This is the load-carrying lower half of an 80 g toy quadcopter with ring guards; 200,000 a year. Datum: floor z = 0, nose −y, origin between the rotors, mm.

- Motors: cans 7 × 16 at (±41.5, ±28.5), front face z = 21.4, thrust 0.33 N up, two 0.6 leads each. Propellers 41.4 across.
- Motor cups, pushed on from below: three forks at 60°, 180°, 300° (left side; right mirrored), inner radius 4.6, windows 3.0 wide under barbs at z = 18.8.
- Upper shell: seam z = 28 outside, 25.5 in the bores. Spigots 2.8 end at z = 25.3, at radius 26.8 and −41°, 60°, 150° from each rotor (rear left; others mirrored), and at (±31.5, 0). Tail boss (0, 49.3).
- Battery rails: x = ±12.1 to ±13.8, underside z = 22.65, lid top 23.95, entering from the rear.
- Circuit board 24 × 48, underside z = 28.6, screws (±9.8, −3.5), (±9.8, 26). The battery's blade connector hangs from it through the deck: housing 7 × 3 at (−5, −7.8), blades back to y = −1.5 at z = 22.7.
- Nose unit: bosses (±10.8, −8.9) up to z = 24.1.
- Side emitters: 5 round, y = 0, z = 25.4. LED strips inside the guards: 2.0 wide, 0.7 thick at the LEDs and 0.2 between them, with no LED at the spigots at −41° and 60°.
- 1.5 m drops.

Everything hangs on this piece, so I make it one ABS moulding with 0.9 walls: four dishes, the webs between them, a deck, twelve spokes and four hubs.

Thrust pulls the motors up, so each hub is closed on top and the can enters from below. Its 6.97 seat, 2.8 long, centres the can. Three lugs at the forks' angles, out to radius 5.6, catch the barbs; ramps under them spread the forks.

Three spokes fall 7 from ring to hub. Two are 1.3 wide. The third is 3.4, because it carries the leads in a channel 1.6 wide with nibs.

Four hooks under the deck carry the battery's rails, with 0.15 between them. A window over each hook lets the mould's core form its top, so no slide is needed. More windows lighten the deck.

Sockets of 2.9 locate the shell's spigots, and screws pass up through them from below. Posts lift the board to z = 28.6.

The model, in build123d:

```python
"""Lower frame."""

import math
from functools import cache
from build123d import *

WALL = 0.9
DRAFT = 0.7
ROTOR_X, ROTOR_Y = 41.5, 28.5
GUARD_R, BORE_R = 28.5, 23.6
KEEL_Z = 21.5  # underside of the frame
LIP_Z = 25.5  # seam in the bores
SEAM_Z = 28  # seam round the outside
WING_Y = 46.7
WING_LEAN = 28
VALLEY_X = 51
GUARD_SIDE = [(24.9, KEEL_Z), (27.25, 24.4), (GUARD_R, SEAM_Z - 0.5)]
SPOKE_ANGLES, WIDE_ANGLE = (0, 120), -120  # on the rear left guard
SPOKE_W, SPOKE_H, WIDE_W = 1.3, 2.3, 3.4
GROOVE_W, GROOVE_H, CHANNEL_W, CHANNEL_H = 2.2, 0.35, 1.6, 1.3  # over and under the wide spoke
CHANNEL_R, CHANNEL_RIM, NIB_RS = 28, 0.5, (14, 21.5)  # the channel runs on under the web; two pairs of nibs pinch the leads
HUB_R, HUB_Z, HUB_TOP = 4.4, 14.5, 22.4
KNEE_R = 5.3  # the spokes start to rise here
LUG_W, LUG_R, LUG_TOP = 2.9, 5.6, 18.6  # the lugs reach under the cup's barbs also when the can has spread its fingers
SLIT_ANGLES, LUG_ANGLES = (0, 120, 240), (60, 180, 300)
MOTOR_D = 7
MOTOR_Z = HUB_TOP - 1  # the can's front face
SEAT_L = 2.8  # the band that grips the can; the rest of each bore is drafted
HUB_SEAT = MOTOR_D - 0.03
FINGER_R = HUB_R + 0.2
PLAN = [(11.5, -56.1), (14.1, -53.5), (16.2, -19), (16.2, 45.6), (8.7, 53.5)]  # outline at the seam
BELLY_Z = 7
BELLY_LEAN = 5.5
JAW_STEP_Y = -38  # ahead of this the chin reaches up to the seam
PILOT_D = 1.1
CLEAR_D = 1.6
SINK_D = 2.85
BOSS_D = 3
SEAT_Z, JOINT_Z = 24.3, 25.3  # heads and bosses of the shell screws
RING_SCREW_R, RING_SCREW_ANGLES, ROOT_SCREW_ANGLE = 26.8, (-41, 60), 150
SPIGOT_D = 2.8  # the upper shell's bosses stand in sockets of the frame's
BUMP_D = 3.9
WEB_SCREW = (31.5, 0)
TAIL_SCREW = (0, 49.3)
TAIL_SEAT_Z = 25.4
CHIN_SCREW = (10.8, -8.9)
STUB_X = 44  # the studs under the webs
DECK_Y, DECK_Z, TUNNEL_X = -13, 24.1, 14  # front edge and underside of the deck
DECK_TOP = DECK_Z + WALL
VENTS = [(0.2, 7.8, -11.4, -1.8), (-11.2, 11.2, -0.4, 23.6), (-7.6, 7.6, 25.2, 29), (-11.2, 11.2, 28.4, 42),
         (-5, 5, 44, 46.2)]  # x and y of the windows that lighten the deck
HOOK_X, HOOK_YS, HOOK_L = 12.4, (4, 34), 6  # they carry the battery's rails
HOOK_LEAD = 0.5
LEAD_ANGLE = 25
CONTACT_X = -5
CONTACT_W = 7
CONTACT_Y, BLADES_Y = -2, -7.8  # the blades' place on the flight board
BOARD_Z = 28.6
BOARD_SCREWS = [(9.8, -3.5), (9.8, 26)]
LAMP_D = 5
LAMP_L = 7.6
SIDE_EMITTER = (44.3, 25.4)
STRIP_H = 2
STRIP_Z = 24.5


def lean(height, degrees=DRAFT):
    return abs(height) * math.tan(math.radians(degrees))


def polar(r, degrees, x=ROTOR_X, y=ROTOR_Y):
    return x + r * math.cos(math.radians(degrees)), y + r * math.sin(math.radians(degrees))


def block(x0, x1, y0, y1, z0, z1):
    return Solid.make_box(x1 - x0, y1 - y0, z1 - z0, Plane((x0, y0, z0)))


def rib(x0, x1, y0, y1, root, tip, draft=DRAFT):
    """A drafted block that has these sizes at its tip and grows toward its root."""
    ends = [Wire.make_polygon([(x0 - g, y0 - g, z), (x1 + g, y0 - g, z), (x1 + g, y1 + g, z), (x0 - g, y1 + g, z)])
            for g, z in ((lean(tip - root, draft), root), (0, tip))]
    return planar_loft(*ends)


def planar_loft(a, b):
    """The solid between two polygons whose sides are parallel."""
    p, q = ([e.start_point() for e in w.order_edges()] for w in (a, b))
    sides = [Face(Wire.make_polygon([p[k - 1], p[k], q[k], q[k - 1]])) for k in range(len(p))]
    return Solid(Shell([Face(a), Face(b), *sides])).fix()


def post(x, y, root, tip, d, draft=DRAFT):
    """A drafted round boss or core pin, d across at its tip."""
    at = Plane((x, y, root), z_dir=(0, 0, 1 if tip > root else -1))
    return Solid.make_cone(d / 2 + lean(tip - root, draft), d / 2, abs(tip - root), at) if draft else Solid.make_cylinder(d / 2, abs(tip - root), at)


def turned(profile):
    return Solid.revolve(Face(Wire.make_polygon([(r, 0, z) for r, z in profile])), 360, Axis.Z)


def across(profile, x0, x1):
    """A side view (y, z), drawn out from x0 to x1."""
    return Solid.extrude(Face(Wire.make_polygon([(x0, y, z) for y, z in profile])), (x1 - x0, 0, 0))


def along_x(y, z, d, x0, x1):
    return Solid.make_cylinder(d / 2, x1 - x0, Plane((x0, y, z), z_dir=(1, 0, 0)))


def both(*solids):
    return [*solids, *(s.mirror(Plane.YZ) for s in solids)]


def four(*solids):
    return both(*solids, *(s.mirror(Plane.XZ) for s in solids))


def at_guard(solid, degrees=0):
    """Sets a feature that is drawn along +x about a rotor's axis on the rear left guard."""
    return solid.moved(Location((ROTOR_X, ROTOR_Y, 0), (0, 0, degrees)))


def inset(points, by):
    """The corners of a convex anticlockwise outline, moved in."""
    ring = [Vector(*p) for p in points]
    normals = [Vector(a.Y - b.Y, b.X - a.X).normalized() for a, b in zip(ring, ring[1:] + ring[:1])]
    return [p + (m + n) * (by / (1 + m.dot(n))) for p, m, n in zip(ring, normals[-1:] + normals, normals)]


GUARD_SCREW_ANGLES = (*RING_SCREW_ANGLES, ROOT_SCREW_ANGLE)
GUARD_SCREWS = [polar(RING_SCREW_R, a) for a in GUARD_SCREW_ANGLES]
SHELL_SCREWS = [(sx * x, sy * y) for sx in (1, -1) for sy in (1, -1) for x, y in GUARD_SCREWS] + [(s * WEB_SCREW[0], 0) for s in (1, -1)]


def hull(wall=0, top=SEAM_Z):
    """The fuselage's plan, drawn down from the seam with leaning sides."""
    outline = PLAN + [(-x, y) for x, y in PLAN[::-1]]
    level = lambda z: Wire.make_polygon([(p.X, p.Y, z) for p in inset(outline, wall + (SEAM_Z - z) * lean(1, BELLY_LEAN))])
    return planar_loft(level(BELLY_Z + wall), level(top))


def tray(wall=0, top=SEAM_Z):
    """The frame's outer body, or its room: four dishes, the webs between them and the tail."""
    (r0, z0), (r1, z1), (r2, z2) = GUARD_SIDE
    side = [(r0 - 0.45 * wall, 0, z0 + wall), (r1 - 0.83 * wall, 0, z1 + 0.57 * wall), (r2 - wall, 0, z2 + 0.2 * wall)]
    rest = [side[2], (side[2][0], 0, top), (0, 0, top), (0, 0, z0 + wall), side[0]]
    dish = Solid.revolve(Face(Wire([Edge.make_three_point_arc(*side), *Wire.make_polygon(rest, close=False).edges()])), 360, Axis.Z)
    end = WING_Y - 1.13 * wall - lean(SEAM_Z - KEEL_Z - wall, WING_LEAN)
    slab = rib(-28, 28, -end, end, top, KEEL_Z + wall, WING_LEAN)
    webs = rib(1.2 * wall - VALLEY_X, VALLEY_X - 1.2 * wall, -12, 12, top, KEEL_Z + wall, 1)
    tail = hull(wall, top) & block(-20, 20, 40, 60, KEEL_Z + wall, top)
    return slab.fuse(webs, tail, *four(at_guard(dish)))


def tunnel(wall=0):
    return block(-TUNNEL_X - wall, TUNNEL_X + wall, DECK_Y - 1, 60, KEEL_Z - 1, DECK_Z + wall)


def radial(profile, width):
    """A profile (r, z) along +x, of this width."""
    return Solid.extrude(Face(Wire.make_polygon([(r, -width / 2, z) for r, z in profile])), (0, width, 0))


def spoke(width, rim=0):
    top = SPOKE_H + rim
    return radial([(HUB_R - 0.8, HUB_Z), (KNEE_R, HUB_Z), (BORE_R - 0.1, KEEL_Z), (BORE_R + 0.3, KEEL_Z), (BORE_R + 0.3, KEEL_Z + top),
                   (HUB_R - 0.8, HUB_Z + top - 0.1)], width)


def spoke_groove():
    """Along the top of the wide spoke, and on through a notch in the guard's wall."""
    start, end = HUB_R + 0.8, BORE_R + 1.3
    return at_guard(radial([(start, HUB_Z + SPOKE_H + 0.45), (BORE_R + 0.3, KEEL_Z + SPOKE_H), (end, KEEL_Z + SPOKE_H), (end, LIP_Z + 1), (start, LIP_Z + 1)],
                           GROOVE_W), WIDE_ANGLE)


def lead_channel():
    """Under the wide spoke, and up through the web's floor."""
    channel = radial([(3, HUB_Z - 1), (3, HUB_Z + 0.9), (KNEE_R, HUB_Z + CHANNEL_H), (BORE_R - 0.1, KEEL_Z + CHANNEL_H), (CHANNEL_R, KEEL_Z + CHANNEL_H),
                      (CHANNEL_R, KEEL_Z - 1)], CHANNEL_W)
    nibs = [post(r, s * (CHANNEL_W / 2 + 0.2), LIP_Z, HUB_Z - 1, 0.8, 0) for r in NIB_RS for s in (1, -1)]
    return at_guard(channel.cut(*nibs), WIDE_ANGLE)


def channel_rim():
    low, end = KEEL_Z - CHANNEL_RIM, CHANNEL_R + WALL
    return at_guard(radial([(BORE_R - 2.1, low), (end, low), (end, KEEL_Z + 0.3), (BORE_R - 2.1, KEEL_Z + 0.3)], WIDE_W), WIDE_ANGLE)


def hub_windows():
    return [at_guard(rib(3, 5, -1.1, 1.1, HUB_TOP + 1, HUB_TOP - 2.4, 3), a) for a in SLIT_ANGLES]


def lug_ramps():
    """They spread the cup's fingers as it is pushed on."""
    ramp = radial([(FINGER_R, HUB_Z - 1), (LUG_R + 0.3, HUB_Z - 1), (LUG_R + 0.3, HUB_Z + 2.3), (FINGER_R, HUB_Z)], LUG_W + 0.3)
    return [ramp.rotate(Axis.Z, a) for a in LUG_ANGLES]


def head_sinks():
    return [post(x, y, KEEL_Z - 1, SEAT_Z, SINK_D) for x, y in SHELL_SCREWS] + [post(*TAIL_SCREW, DECK_Z - 1, TAIL_SEAT_Z, SINK_D)]


def boss_sockets():
    return [post(x, y, SEAM_Z + 1, JOINT_Z, SPIGOT_D + 0.1) for x, y in SHELL_SCREWS] + [post(x, y, SEAT_Z, JOINT_Z, CLEAR_D, 0) for x, y in SHELL_SCREWS]


def hook_windows():
    return both(*(rib(HOOK_X - 0.2, TUNNEL_X, y - 0.2, y + HOOK_L + 0.2, DECK_TOP + 1, KEEL_Z + 1, 2) for y in HOOK_YS))


def hook_ramps():
    top, run = KEEL_Z + 1, HOOK_LEAD / lean(1, LEAD_ANGLE)
    ends = [y + HOOK_L for y in HOOK_YS]
    return both(*(across([(y - run, top), (y, top - HOOK_LEAD), (y + 0.2, top - HOOK_LEAD), (y + 0.2, top)], HOOK_X - 0.2, TUNNEL_X) for y in ends))


def deck_vents():
    return [rib(*sides, DECK_TOP + 1, DECK_Z - 0.1, 5) for sides in VENTS]


def emitter_notch():
    x, z = SIDE_EMITTER
    return along_x(0, z, LAMP_D + 0.06, x, x + LAMP_L + 0.3) + rib(x, x + LAMP_L + 0.3, -LAMP_D / 2 - 0.03, LAMP_D / 2 + 0.03, SEAM_Z + 1, z, 3)


def nose_opening():
    half = [(14.7, -48), (15.2, JAW_STEP_Y + 0.8), (13.6, JAW_STEP_Y + 0.8), (13.6, DECK_Y)]
    outline = half + [(-x, y) for x, y in half[::-1]]
    return planar_loft(*(Wire.make_polygon([(p.X, p.Y, z) for p in inset(outline, by)]) for z, by in ((KEEL_Z - 1, 0.1), (SEAM_Z + 1, 0))))


@cache
def make_lower_frame():
    """Deck, webs, the guards' dishes, twelve spokes and four motor hubs in one moulding."""
    inner_wall = post(ROTOR_X, ROTOR_Y, KEEL_Z, LIP_Z, 2 * (BORE_R + WALL))
    strip_r, strip_floor = BORE_R + WALL + 0.02, STRIP_Z - STRIP_H / 2 - 0.1
    strip_way = at_guard(turned([(strip_r, strip_floor), (strip_r + 0.44, strip_floor), (strip_r + 0.48, JOINT_Z), (RING_SCREW_R + 0.2, JOINT_Z),
                                 (RING_SCREW_R + 0.3, SEAM_Z + 1), (BORE_R, SEAM_Z + 1), (BORE_R, LIP_Z), (strip_r, LIP_Z)]))
    ring_bosses = [post(*polar(RING_SCREW_R, a), SEAM_Z, SEAT_Z - 1.1, BUMP_D) - strip_way for a in RING_SCREW_ANGLES]
    boss_feet = [post(*polar(RING_SCREW_R, a), strip_floor, KEEL_Z, BUMP_D, 0) for a in RING_SCREW_ANGLES]
    with BuildPart() as hub:
        add(post(0, 0, HUB_Z, HUB_TOP, 2 * HUB_R - 0.1))
        fillet(hub.edges().sort_by(Axis.Z)[-1], 0.5)
        add([rib(HUB_R - 0.5, LUG_R, 0.1 - LUG_W / 2, LUG_W / 2 - 0.1, HUB_Z, LUG_TOP).rotate(Axis.Z, a) for a in LUG_ANGLES])
        add(lug_ramps(), mode=Mode.SUBTRACT)
        add([spoke(SPOKE_W).rotate(Axis.Z, a) for a in SPOKE_ANGLES] + [spoke(WIDE_W, GROOVE_H).rotate(Axis.Z, WIDE_ANGLE)])
        add(turned([(0, HUB_Z), (MOTOR_D / 2 + 0.3, HUB_Z), (MOTOR_D / 2 + 0.03, HUB_Z + 0.4), (HUB_SEAT / 2, MOTOR_Z - SEAT_L), (HUB_SEAT / 2, MOTOR_Z),
                    (1.7, MOTOR_Z), (1.7, HUB_TOP), (0, HUB_TOP)]), mode=Mode.SUBTRACT)
    jaw_walls = both(rib(10, 16.1, -50, JAW_STEP_Y + 1.7, KEEL_Z, SEAM_Z + 1))
    with BuildPart() as frame:
        add(tray())
        add(tray(WALL, SEAM_Z + 1).cut(tunnel(WALL), *four(inner_wall, *boss_feet), *jaw_walls), mode=Mode.SUBTRACT)
        add(four(*ring_bosses, post(*GUARD_SCREWS[2], JOINT_Z, KEEL_Z, 4.7)))
        add(both(post(*WEB_SCREW, KEEL_Z + 0.5, JOINT_Z + 1.5, 4.7)))  # a socket that locates the upper shell
        # The tail's boss and its lattice, the board's bosses, the emitters' cradles and the studs
        add(post(*TAIL_SCREW, DECK_Z + 0.5, TAIL_SEAT_Z + 1, 4.6))
        add([rib(x - 0.4, x + 0.4, 43, 51, DECK_Z + 0.5, DECK_TOP + 1.2) for x in (-6, 6)] + [rib(-12, 12, 42.6, 43.4, DECK_Z + 0.5, DECK_TOP + 1.2)])
        add(both(*(post(x, y, DECK_Z + 0.5, BOARD_Z, BOSS_D) for x, y in BOARD_SCREWS)))
        add(both(rib(SIDE_EMITTER[0] + 0.1, SIDE_EMITTER[0] + 1, -3.2, 3.2, KEEL_Z + 0.5, SIDE_EMITTER[1] - 0.6),
                 rib(SIDE_EMITTER[0] - 2.1, SIDE_EMITTER[0] - 1.2, -2, 2, KEEL_Z + 0.5, SIDE_EMITTER[1] - 1)))  # on each side of the flange
        add(both(turned([(0, KEEL_Z + 0.1), (2.2, KEEL_Z + 0.1), (2, KEEL_Z - 1), (1.2, KEEL_Z - 1.7), (0, KEEL_Z - 1.9)]).translate((STUB_X, 0, 0))))
        # Bores and openings, then the hubs and the battery's hooks
        add(four(post(ROTOR_X, ROTOR_Y, LIP_Z + 0.1, KEEL_Z - 0.1, 2 * BORE_R - 0.1)), mode=Mode.SUBTRACT)
        add([tunnel(), nose_opening(), *hook_windows(), *deck_vents(), *both(emitter_notch())], mode=Mode.SUBTRACT)
        add(four(at_guard(hub.part), channel_rim()))
        add(both(*(block(HOOK_X, TUNNEL_X + 0.3, y, y + HOOK_L, KEEL_Z, KEEL_Z + 1) for y in HOOK_YS)))
        # Ways for the leads, screw holes and the opening for the battery's blades
        add([*four(lead_channel(), spoke_groove(), *hub_windows()), *head_sinks(), *hook_ramps()], mode=Mode.SUBTRACT)
        add(boss_sockets(), mode=Mode.SUBTRACT)
        add([post(*TAIL_SCREW, TAIL_SEAT_Z, SEAM_Z, CLEAR_D, 0), *both(post(*CHIN_SCREW, DECK_Z, DECK_TOP, CLEAR_D + 0.1, 0))], mode=Mode.SUBTRACT)
        add(both(*(post(x, y, DECK_TOP - 0.1, BOARD_Z, PILOT_D, 0) for x, y in BOARD_SCREWS)), mode=Mode.SUBTRACT)
        add(block(CONTACT_X - CONTACT_W / 2 - 0.15, CONTACT_X + CONTACT_W / 2 + 0.15, BLADES_Y - 1.7, CONTACT_Y + 0.8, DECK_Z, DECK_TOP), mode=Mode.SUBTRACT)
    return frame.part


result = make_lower_frame()
```
